A granulator's 4 kW motor stands on a slotted deck and must slide to tension its belts. Under the deck, below each line of motor feet, we need a bar that joins the two M10 foot screws and lets a jack screw draw them rearward.

Datum is the front foot screw at its nominal setting, and the deck's underside. The second foot screw is 190 mm behind. The frame's rear plate has its inner face at 262.5 mm. An M10 jack screw passes through it, 22.5 mm below the deck, and reaches 50 mm forward of that face. Its lock nut, 8.4 mm high, sits against the face. The motor moves 18 mm forward and 15 mm back.

Allow a belt pull of 2 × 61/0.045 = 2.7 kN. It acts outboard of both bars, which are 140 mm apart, so the nearer one takes 2.7 × 243/140 = 4.7 kN. Make 600 a year, two per machine.

This is a straight pull between a jack screw and two foot screws, so a piece of flat S235 bar does it: sawn to 250 mm, drilled and tapped.

The two 11 mm holes are 190 mm apart, the first 15 mm from the front end. The rear end then lies 235 mm behind the front screw. With the motor fully back, 12.5 mm remains to the rear plate, enough for the 8.4 mm lock nut.

The section is 25 mm wide and 35 mm high. The M10 thread sits 5 mm below the middle, which gives a spanner more room under the deck and still leaves 7.5 mm of steel below and beside the thread. At a foot hole the section is (25 − 11) × 35 = 490 mm², so 4.7 kN, 5 mm off centre, gives 10 + 8 = 18 MPa.

The thread runs 39.5 mm in and opens into the rear foot hole. The tap can run out there. With the motor fully back, the jack screw is 37.5 mm in and ends 2.5 mm short of the foot screw in that hole, so a longer one must not be fitted.

The part in build123d (millimetres):

```python
"""Tension bar.

The origin is the middle of its front end, 15 mm ahead of the front foot screw and 17.5 mm below the deck's underside; y runs rearward, z up.
"""

import math
from build123d import *

SIDES = (-1, 1)
RIGHT = (1, 0, 0)
REAR = (0, 1, 0)
HANGS = (Align.CENTER, Align.CENTER, Align.MAX)
OVER = Rot(180, 0, 0)


def facing(point, way, across=None):
    """A place whose z points the given way."""
    return Plane(origin=point, z_dir=way, x_dir=across or (REAR if way[0] else RIGHT)).location


def lifted(places, by):
    return [place * Pos(0, 0, by) for place in places]


def drill(piece_at, places, d, depth, start=0):
    """Holes in the piece that lies at piece_at, from start to depth below each place."""
    with Locations(*[piece_at.inverse() * place for place in lifted(places, -start)]):
        Cylinder(d / 2, depth - start, align=HANGS, mode=Mode.SUBTRACT)


CLEAR = {4: 4.5, 5: 5.5, 6: 6.6, 8: 9, 10: 11}
AXIS_Y, AXIS_Z = AXIS = (160, 557)
FRAME_T = 8
DECK_Z = 388
MOTOR_H = 112
BELT_CENTRES = 361
MOTOR_X, MOTOR_Z = 205, DECK_Z + MOTOR_H  # the shaft's shoulder
MOTOR_Y = round(AXIS_Y + math.sqrt(BELT_CENTRES**2 - (AXIS_Z - MOTOR_Z) ** 2), 1)
FEET_A = 190
FEET_B = 140
FEET_C = 70
FEET_X = (MOTOR_X - FEET_C - FEET_B, MOTOR_X - FEET_C)
BAR = 25
BAR_H = 35
BAR_L = 250
BAR_NOSE = 15  # from the front end to the first hole
JACK_DROP = 5  # below the bar's middle, which leaves a spanner room at the lock nut
BAR_TAP = BAR_L - BAR_NOSE - FEET_A
BAR_Z = DECK_Z - FRAME_T - BAR_H / 2
BARS_AT = [Pos(x, MOTOR_Y - FEET_A / 2 - BAR_NOSE, BAR_Z) for x in FEET_X]
MOTOR_SCREWS = [Pos(x, MOTOR_Y + s * FEET_A / 2, BAR_Z - BAR_H / 2) * OVER for x in FEET_X for s in SIDES]

with BuildPart() as bar:
    Box(BAR, BAR_L, BAR_H, align=(Align.CENTER, Align.MIN, Align.CENTER))
    drill(BARS_AT[0], MOTOR_SCREWS, CLEAR[10], BAR_H)
    with Locations(facing((0, BAR_L, -JACK_DROP), REAR)):
        Hole(5, BAR_TAP)  # M10, for the jack screw

result = bar.part
```
